A thin steel sealing band slides over a stage's moving table. Where it leaves the table it must be led down in a smooth curve, without being scratched or creased. Design the support for that place.

Measure x outward from the table's end face, y from the middle and z from the bed. The band is 100 wide and 0.15 thick. It crosses x 0 level, with its underside at z 53.9, then bends down at a radius of 55 until it slopes 25°, at about x 23. The end face has M3 threads at y ±42, z 50, and reaches from z 45 to 53. The body's top is at z 44. Above it, the carriage's slide reaches out to x 20 with its top at z 45, and at one end of the table the ball nut's flange stands up to z 46, from x 5 to 15. Further out, the next part on the carriage begins at x 41.5.

The band presses with a few newtons and moves at up to 500 mm/s, dry and dusty. 1,000 a year.

Dry steel sliding on the part asks for acetal, and 1,000 a year for moulding. A solid block of this shape would sink as it cools, so I make a back 2.5 mm thick with nine fins, each 2 mm thick.

The fins stand 12 mm apart over a width of 98 mm, so the band is carried almost to its edges. Their tops follow a radius of 54.9 mm, the band's own underside. They reach 18 mm out, where the slope is about 19°; from there the band's stiffness carries the curve on.

The part is parted at its back and the fins taper by 1° toward their tips, so it pulls straight off. The 3.4 mm screw holes at y ±42 fall midway between two fins, with room for the heads. The underside is at z 46.5, 2.5 mm above the body, 1.5 mm above the slide and 0.5 mm above the nut's flange, so it must not come lower.

The model, in CadQuery:

```python
"""Saddle. A back on the table's end at x = 0, and fins on which the band rides."""

import math
import cadquery as cq

SIDES = (-1, 1)
CLEAR = {3: 3.4, 4: 4.5, 5: 5.5, 6: 6.6}  # ISO 273 clearance holes
DRAFT, MOULD_R = 1, 0.6  # of the mouldings: degrees, and the radius in their inside corners
BODY_H = 44
BAND_T = 0.15
STEP_DEEP = 0.4
BAND_Z = BODY_H - STEP_DEEP
BAND_R = 55
BAND_ANGLE = 25
BAND_RISE = 2 * BAND_R * (1 - math.cos(math.radians(BAND_ANGLE)))
SADDLE_W, SADDLE_L, SADDLE_FROM, SADDLE_BACK, FIN_T, FIN_PITCH, FINS = 98, 18, 46.5, 2.5, 2, 12, 9
SADDLE_SCREW_Y = 42
SADDLE_SCREW_Z = 50

crest, radius = BAND_Z + BAND_RISE, BAND_R - BAND_T / 2
high = crest - SADDLE_FROM
middle = (0, 0, SADDLE_FROM + high / 2)

fins = (
    cq.Workplane("YZ", origin=middle)
    .rarray(FIN_PITCH, 1, FINS, 1)
    .rect(FIN_T, high)
    .extrude(SADDLE_L, taper=DRAFT)
)
saddle = (
    cq.Workplane("YZ", origin=middle)
    .rect(SADDLE_W, high)
    .extrude(SADDLE_BACK, taper=DRAFT)
    .union(fins)
)
roots = saddle.edges("|Z").filter(lambda e: abs(e.Center().x - SADDLE_BACK) < 0.1)
saddle = roots.fillet(MOULD_R)

band = cq.Workplane("XZ", origin=(0, 0, crest - radius)).circle(radius).extrude(SADDLE_W, both=True)
saddle = (
    saddle.intersect(band)
    .copyWorkplane(cq.Workplane("YZ", origin=(SADDLE_BACK, 0, 0)))
    .pushPoints([(s * SADDLE_SCREW_Y, SADDLE_SCREW_Z) for s in SIDES])
    .hole(CLEAR[3])
)

result = saddle
```
